- The main beam of a palletizing robot's second link, from elbow to wrist. Cables run inside it.
- Datum: the elbow's vertical axis.
- Neighbours at the ends: a round hub of 240 mm diameter on the elbow axis, and a round cup of 160 mm diameter on the wrist axis, 890 mm away.
- On top, at 393 mm: a conduit plate with M4 screws on an 80 mm square; its 74 mm locknut must drop through.
- On top, at 631 mm: a smaller plate with screws on a 62 mm square and a 60 mm locknut.
- On top, at 702 mm: a rubber grommet for a 44 mm hole.
- Near the elbow, another part passes 40 mm above the beam's middle height.
- Load: 53 kg at the wrist axis, carton included.
- 60 a year.

A closed section suits a beam that is bent, twisted at every swing and full of cables. I use a 120 × 70 × 4 mm box section in S235, sawn to length. Half its height is 35 mm, which leaves 5 mm under the part that passes above.

Both ends are milled to the curve of their neighbour with 0.1 mm of gap, so the weld runs round a close joint.

The openings are all in the top wall: 80 mm and 62 mm for the locknuts, and 44 mm for the grommet. M4 threads go straight into the 4 mm wall. The 80 mm hole is the weakest place. There 53 kg and the beam's own weight make about 270 N·m. The remaining section has a modulus near 16,000 mm³, so the stress is about 17 MPa.

CAD program (FreeCAD, mm):

```python
"""Forearm tube."""

import FreeCAD as App
import Part
from FreeCAD import Vector


def corners(dx, dy, x=0, y=0):
    return [(x + sx * dx / 2, y + sy * dy / 2) for sx, sy in ((1, 1), (-1, 1), (-1, -1), (1, -1))]


SEAM = 0.1  # gap at a weld
LINK_2 = 890
HUB_D = 240
FOREARM = {"w": 120, "h": 70, "wall": 4, "r": 7}
FOREARM_GLANDS, FOREARM_HOLE = (393, 631), (702, 44)
WRIST_D = 160
LARGE_GLAND = {"hole": 80, "screws": 80}
SMALL_GLAND = {"hole": 62, "screws": 62}


def rounded_bar(w, h, r, length):
    """A solid bar along X with rounded long edges."""
    bar = Part.makeBox(length, w, h, Vector(0, -w / 2, -h / 2))
    return bar.makeFillet(r, [e for e in bar.Edges if e.BoundBox.XLength > length / 2])


def tube(section, length):
    """A box section along X."""
    w, h, wall, r = section["w"], section["h"], section["wall"], section["r"]
    return rounded_bar(w, h, r, length).cut(rounded_bar(w - 2 * wall, h - 2 * wall, r - wall, length))


def cup(d, x):
    """The space that a cup and its weld gap take from the tube's end."""
    h = FOREARM["h"]
    return Part.makeCylinder(d / 2 + SEAM, 2 * h, Vector(x, 0, -h))


def top_hole(x, y, d):
    """A hole through the top wall."""
    return Part.makeCylinder(d / 2, FOREARM["wall"], Vector(x, y, FOREARM["h"] / 2 - FOREARM["wall"]))


def gland_screws(g, x=0):
    return corners(g["screws"], g["screws"], x)


FOREARM_WINDOWS = [(FOREARM_GLANDS[0], LARGE_GLAND["hole"]), (FOREARM_GLANDS[1], SMALL_GLAND["hole"]), FOREARM_HOLE]
FOREARM_TAPS = gland_screws(LARGE_GLAND, FOREARM_GLANDS[0]) + gland_screws(SMALL_GLAND, FOREARM_GLANDS[1])

# The tube runs from axis to axis, and the cups cope its ends
p = tube(FOREARM, LINK_2)
# Half a turn keeps the cylinder's start line out of the coped face
p = p.cut(cup(HUB_D, 0).rotated(Vector(0, 0, 0), Vector(0, 0, 1), 180))
p = p.cut(cup(WRIST_D, LINK_2))
for x, d in FOREARM_WINDOWS:
    p = p.cut(top_hole(x, 0, d))
for x, y in FOREARM_TAPS:
    p = p.cut(top_hole(x, y, 4))

result = p
Part.show(result)
```
